Fifty thousand a year of a shaft that links five idlers in a mechanical code lock, so that each button press moves all idlers already in use.

- Distances run along the shaft from its driven end.
- Idlers: 18-tooth form, module 0.5, 20 degree pressure angle, on a parallel axis 9 mm away. Their teeth lie at 7.7 to 10.7 mm and every 13.5 mm after that, the fifth at 61.7 to 64.7. One tooth of an idler must move the shaft one tooth.
- Beside each idler's teeth, on the side away from the driven end, a lug of 5 mm radius and 2.7 mm width swings past the shaft.
- Driven end: a reset arm with a hexagon plug, 2.75 mm across flats and 3.5 long, must sit fast and turn the shaft. Each corner of the hexagon stands in line with a tooth of the shaft, which sets the arm's angle to the idlers.
- Far end: a fixed 3 mm pin reaches in from 68.6 to 58.1 mm and carries the shaft.
- Torque in use: up to 75 N mm, through about 110 degrees.

The idlers fix the teeth: 18 at module 0.5, the same all along. That calls for drawn pinion rod, sawn to 64 mm. A casting pulled along its axis with 1 degree of draft would lose 1.1 mm a side over that length, which is the whole tooth height. Free-cutting brass also drills and broaches easily.

The lugs swing to within 4 mm of the shaft's axis, and the teeth reach 5. So four necks are turned down to 7.4 mm, each 4 mm wide, which leaves the lugs 0.3 mm. The fifth needs none, as the shaft ends before it. Each idler still has 2.3 mm of tooth width in mesh.

The far end is drilled 3.1 mm, 7 deep, to run on the pin. The driven end is drilled and broached to a hexagon of 2.7 mm, so the arm's plug presses in with 0.05 mm of interference and cannot slip round. The broach is set to the teeth, a corner in line with a tooth; a sixth of a turn is three teeth, so any corner will do.

The part in CadQuery (millimetres):

```python
"""Timing shaft. Its driven end is at z = 0 and it runs down to z = -64, so a distance from the driven end is -z.

KEY_Y and TIMING_Y are the places of the buttons and of the driven end along the lock, counted toward the shaft's far end.
"""

from math import acos, cos, degrees, pi, radians, sin, tan
import cadquery as cq

PITCH = 13.5
KEY_Y = [44 - PITCH * i for i in range(5)]
MODULE = 0.5
TEETH = 18
BACKLASH = 0.1
STEP = 360 / TEETH
CENTRES = MODULE * TEETH
TIP_R, ROOT_R = CENTRES / 2 + MODULE, CENTRES / 2 - 1.25 * MODULE
BORE_D = 3.1
TIMING_Y = -22.2
TIMING_L = 64
PIVOT_DEPTH = 7
NECK_D, NECK_W, NECK_Y = 7.4, 4, -2.2  # the idlers' lugs swing through these necks; NECK_Y is the edge nearer the driven end, from the button
ARM_HEX = 2.7
ARM_PLUG = 3.5


def polar(r, angle):
    return r * cos(radians(angle)), r * sin(radians(angle))


def flank(r):
    """Half the angle of a 20 degree involute tooth at radius r."""
    pressure = radians(20)
    roll = acos(min(1, CENTRES / 2 * cos(pressure) / r))
    return degrees((pi * MODULE - BACKLASH) / 2 / CENTRES + tan(pressure) - pressure - tan(roll) + roll)


FLANK = [(r, flank(r)) for r in (ROOT_R, CENTRES / 2 * cos(radians(20)), CENTRES / 2 + MODULE / 4, TIP_R)]


def gear(first):
    """A gear's outline, counterclockwise from the tooth at the angle first."""
    outline = cq.Workplane("XY").moveTo(*polar(ROOT_R, first - FLANK[0][1]))
    for n in range(TEETH):
        angle = first + n * STEP
        _, base, middle, tip = [polar(r, angle - half) for r, half in FLANK]
        root2, base2, middle2, tip2 = [polar(r, angle + half) for r, half in FLANK]
        outline = (
            outline.lineTo(*base)
            .threePointArc(middle, tip)
            .threePointArc(polar(TIP_R, angle), tip2)
            .threePointArc(middle2, base2)
            .lineTo(*root2)
            .threePointArc(polar(ROOT_R, angle + STEP / 2), polar(ROOT_R, angle + STEP - FLANK[0][1]))
        )
    return outline.close()


def drill(z, way, d, depth):
    """A drilled hole on the axis with its 118 degree point; way is 1 for up, -1 for down."""
    return (
        cq.Workplane("XZ")
        .polyline([(0, z), (d / 2, z), (d / 2, z + way * depth), (0, z + way * (depth + 0.3 * d))])
        .close()
        .revolve(360, (0, 0), (0, 1))
    )


def groove(z, d, width):
    """The ring to cut for a groove in a piece that is turned about z."""
    return cq.Workplane("XY", origin=(0, 0, z)).circle(d).circle(d / 2).extrude(width)


TIMING_NECKS = [TIMING_Y - y - NECK_Y - NECK_W for y in KEY_Y[1:]]  # none for KEY_Y[0], the fifth idler from the driven end, as the shaft ends before its lug

part = gear(90 + STEP / 2).extrude(-TIMING_L)
for z in TIMING_NECKS:
    part = part.cut(groove(z, NECK_D, NECK_W))
part = part.cut(drill(-TIMING_L, 1, BORE_D, PIVOT_DEPTH))
part = part.cut(drill(0, -1, ARM_HEX, ARM_PLUG + 2))
part = part.cut(cq.Workplane("XY").polygon(6, ARM_HEX / cos(radians(30))).extrude(-ARM_PLUG - 0.5))

result = part
```
